Soft pine cannot hold a screw thread that is adjusted for years, so a sleeve is needed between a guitar's body and each of the M8 x 1.25 studs that carry its bridge and tailpiece. The hole in the body is 12 mm across and 26 deep, square to the face, with the grain along the pull. The tailpiece's studs load it most: each has 15 mm of thread, starting 3 mm below a 13 mm collar that rests on the sleeve, and can be raised 4 mm; it then brings 260 N sideways, 10.5 mm above the sleeve's top. Four go in each guitar, 2,000 a year.

The wood is the weak partner, so length matters most. With 22 mm in the body, the pull acts 22.5 mm above the sleeve's middle, and the peak pressure is 260/(12 x 22) + 6 x 260 x 22.5/(12 x 22²) = 7 MPa. Pine takes several times that along the grain.

The sleeve is turned from free-cutting brass, which threads cleanly, and is nickel plated. The outside is turned to 12.08 mm and rolled with a straight knurl of 1 mm pitch, 0.4 mm deep, up to the flange. This raises the crests to 12.4 mm, so that they bite 0.2 mm into the wood all round. Left smooth, the sleeve would have only a light press fit of 0.08 mm, and once the pine has shrunk or crept, too little friction would be left to keep it from turning with the stud. A taper, cut after the knurl, starts it straight.

A flange 14 mm across and 1 mm thick stops it at the face and gives the stud's collar a metal seat. The thread runs right through, so 14 mm still engages with the stud fully raised. The hole's extra 4 mm of depth leaves room for chips.

The part in FreeCAD (millimetres):

```python
"""Bushing."""

import FreeCAD as App
import Part
from FreeCAD import Vector

KNURL_BITE = 0.2  # how far the crests stand into the wood
KNURL_DEPTH = 0.4
KNURL_GROOVES = 38  # 1 mm pitch, rolled on a 12.08 mm blank
STUD_THREAD = (8, 1.25)
BUSHING_D = 12
BUSHING_L = 22
FLANGE_D = 14
FLANGE_T = 1

r, bore = BUSHING_D / 2 + KNURL_BITE, STUD_THREAD[0] / 2
origin, axis = Vector(0, 0, 0), Vector(0, 0, 1)

# Square prisms set on edge cut the knurl's 90 degree grooves
square = Part.makePolygon([
    Vector(r + KNURL_DEPTH, 0, -BUSHING_L),
    Vector(r, KNURL_DEPTH, -BUSHING_L),
    Vector(r - KNURL_DEPTH, 0, -BUSHING_L),
    Vector(r, -KNURL_DEPTH, -BUSHING_L),
    Vector(r + KNURL_DEPTH, 0, -BUSHING_L),
])
prism = Part.Face(square).extrude(Vector(0, 0, BUSHING_L))
grooves = [
    prism.rotated(origin, axis, (180 + 360 * i) / KNURL_GROOVES)
    for i in range(KNURL_GROOVES)
]

# Turned so that the seam falls in a groove and splits no crest
barrel = (
    Part.makeCone(r - 0.5, r, 1, Vector(0, 0, -BUSHING_L))
    .fuse(Part.makeCylinder(r, BUSHING_L - 1, Vector(0, 0, 1 - BUSHING_L)))
    .rotated(origin, axis, 90 / KNURL_GROOVES)
)

flange = Part.makeCylinder(FLANGE_D / 2, FLANGE_T)
hole = Part.makeCylinder(bore, BUSHING_L + FLANGE_T, Vector(0, 0, -BUSHING_L))

result = barrel.cut(grooves).fuse(flange).cut(hole)
Part.show(result)
```
